- Keeps a straight-toothed pinion on the end of a gearbox shaft.
- Shaft: 20 mm diameter, M6 thread in its end. The end lies 0.5 mm below the pinion's face.
- Pinion: bore 20 mm, with a keyway reaching 12.8 mm from the axis. Two sizes are used, 60 and 120 mm pitch diameter; one part must suit both.
- An M6 cap screw, head 10 mm, goes through the middle.
- Load: straight teeth give no steady thrust. Friction at 1,350 N of tooth force gives about 200 N along the shaft.
- Turns with the shaft, in both directions. Dust and some grease.
- 180 a year.

A standard M6 washer is smaller than the 20 mm bore and would drop onto the shaft end without touching the pinion. This one is 30 mm across. It bears on a 5 mm ring round the bore and still has 2.2 mm beyond the keyway, while staying far inside the teeth of either pinion.

It is 3 mm thick, in S235. The 200 N of thrust bends it at only some 20 to 30 MPa. Hard tightening of the screw can dish it, but the shaft end stops it after 0.5 mm, and it goes on holding the pinion.

The hole is 6.6 mm, normal clearance for M6. The part is a flat ring, so it is laser-cut from sheet, and zinc-plated against rust.

The model, in CadQuery:

```python
"""Pinion washer."""

import cadquery as cq

CLEAR = {2: 2.4, 3: 3.4, 4: 4.5, 5: 5.5, 6: 6.6, 8: 9, 10: 11, 12: 13.5, 20: 22}
WASHER_T = 3

result = cq.Workplane("XY").circle(30 / 2).circle(CLEAR[6] / 2).extrude(WASHER_T)
```
